At the front of an open-sided freezer rack, something on each side must hold three shelves and two guide rails at their heights without closing the side to cold air. All five present flat outer faces in one plane. Measured from the rack's foot, the shelf flanges lie at 0 to 13.5, 126 to 139.5 and 238.5 to 252 mm, and the rails at 74.3 to 89.3 and 200.3 to 215.3 mm. The part must not rise above 252 mm, and it may add no more than 3 mm to the rack's width on its side. Users brace it with a gloved hand while the other hand pulls a frosted drawer with up to 100 N. It serves at -86 °C and is washed with detergent. Yearly need: 3,000.

Since all five neighbours share one plane, a flat strip lapped over their outsides is enough, and it needs no folds. I laser-cut it from 0.8 mm stainless 304 and brush the edges. It adds only 0.8 mm to the rack's width.

The strip is 25 mm wide. That takes two spot welds side by side, 14 mm apart, at each of the five laps, so ten welds hold it and each lap resists turning. The electrodes leave dents 3 mm across and 0.05 mm deep; nothing is cut for them. The rest of the side stays open to the air.

It is 250 mm long and starts at the foot, so it ends 2 mm below the rack's top and still covers most of the upper flange. The top corners, which a hand meets first, are rounded to 3 mm and the lower ones to 1.5 mm.

The part in FreeCAD (millimetres):

```python
"""Upright, lying on its inner face: y runs up from the rack's foot, and z points out of the rack's side."""

import FreeCAD as App
import Part
from FreeCAD import Vector

T = 0.8
PANEL_T = 0.6
HEIGHT = 252
LEVEL = HEIGHT / 2
SHELF_FLANGE = 13.5
PLATE_Z = 86  # top of the hole plate, from the drawer's underside
RAIL_H = 15
RAIL_PLAY = 1.3  # between the top of the drawer's rear wall and the rail above it
RAIL_TOP = PLATE_Z + 2 * PANEL_T + RAIL_PLAY + T
UPRIGHT_W, UPRIGHT_H, UPRIGHT_R = 25, 250, 3
CORNER_R = 1.5  # on corners that a hand meets
SPOT_D, SPOT_DEPTH = 3, 0.05
SPOT_PITCH = 14
LAPS = [level + z for level in (0, LEVEL) for z in (SHELF_FLANGE / 2, RAIL_TOP - RAIL_H / 2)] + [HEIGHT - SHELF_FLANGE / 2]
UPRIGHT_SPOTS = [(side * SPOT_PITCH / 2, z) for z in LAPS for side in (-1, 1)]


def dents(spots):
    return [Part.makeCylinder(SPOT_D / 2, SPOT_DEPTH, Vector(x, y, T - SPOT_DEPTH)) for x, y in spots]


def corners(shape, y):
    """The upright edges at a given y."""
    return [
        e for e in shape.Edges
        if abs(e.CenterOfMass.y - y) < 0.01 and abs(e.CenterOfMass.z - T / 2) < 0.01
    ]


upright = Part.makeBox(UPRIGHT_W, UPRIGHT_H, T, Vector(-UPRIGHT_W / 2, 0, 0))
upright = upright.makeFillet(UPRIGHT_R, corners(upright, UPRIGHT_H))
upright = upright.makeFillet(CORNER_R, corners(upright, 0))
upright = upright.cut(dents(UPRIGHT_SPOTS))

result = upright
Part.show(result)
```
